- Joins one side of a camera tray to the single vertical bar that it hangs from. Two per aircraft, four a year.
- Datum: the tray's lower corner, midway fore and aft; y up.
- The tray's side has an upright flange 10 mm high, with M3 holes 15 mm either side of the middle at y = 6.
- The bar is a 10 mm square tube whose end is at y = 20. It has M3 holes on the centreline at y = 29 and 47. Its outer face is flush with the flange's.
- Carries half of a 3 kg camera and its tray, 24 N on landing. A camera set 30 mm off centre adds 0.45 N m fore and aft in flight.
- Must stay on the outside, so that the camera has the full width.

Bar and flange are flush, so a flat plate across both does the job. I mill it from 4 mm polycarbonate.

The shape follows the bolts: two low and wide on the tray, two above each other on the bar. That makes a tapered plate, 58 mm wide at the tray and 12 mm at the top, 54 mm high. The wide foot keeps about 11 mm of material beyond the centre of each tray bolt, and the top follows the bar's width.

The off-centre camera is the larger load. Its 0.45 N m is taken by the two bar bolts, 18 mm apart, as 25 N each, and by the tray bolts, 30 mm apart, as 15 N each. On a 3 mm bolt in 4 mm sheet, 25 N is about 2 MPa. The thickness is there for sideways stiffness between bar and tray, where the plate alone spans a 10 mm gap. Corners are rounded by 4 to 5 mm, since it hangs where hands reach for the camera.

The model, in OpenSCAD:

```openscad
// Tray cheek. x runs fore and aft, y up from the tray.

$fn = 96;

PLATE = 4;
M3_HOLE = 3.2;
CORNER_INSET = 6;
BAR_L = 150;
BAR_TOP = -148;
BAR_BOLTS = [9, 27];
TRAY_Z = -318;
CHEEK_BOLTS = 30;
SIDES = [-1, 1];
CHEEK_HOLES = concat(
    [for (up = BAR_BOLTS) [0, BAR_TOP - BAR_L + up - TRAY_Z]],
    [for (way = SIDES) [way * CHEEK_BOLTS / 2, CORNER_INSET]]
);
eps = 0.01;

top = CHEEK_HOLES[1][1] + 7;
half = CHEEK_BOLTS / 2 + 14;

function xy(c) = [c[0], c[1]];
function unit(v) = v / norm(v);

// Centre of the circle of radius r that touches both sides of the corner at p.
function fillet_centre(p, before, after, r) =
    let (u = unit(before - p), v = unit(after - p))
    p + (u + v) * r / abs(cross(u, v));

// Through holes in a plate that stands on z = 0.
module holes(points, d = M3_HOLE) {
    for (p = points)
        translate([p[0], p[1], -eps])
            cylinder(d = d, h = PLATE + 2 * eps);
}

// corners: [x, y, radius], of a convex outline.
module rounded_polygon(corners) {
    n = len(corners);
    hull()
        for (i = [0 : n - 1])
            translate(fillet_centre(
                xy(corners[i]),
                xy(corners[(i + n - 1) % n]),
                xy(corners[(i + 1) % n]),
                corners[i][2]
            ))
                circle(r = corners[i][2]);
}

difference() {
    linear_extrude(height = PLATE)
        rounded_polygon([[-half, 0, 4], [half, 0, 4], [6, top, 5], [-6, top, 5]]);
    holes(CHEEK_HOLES);
}
```
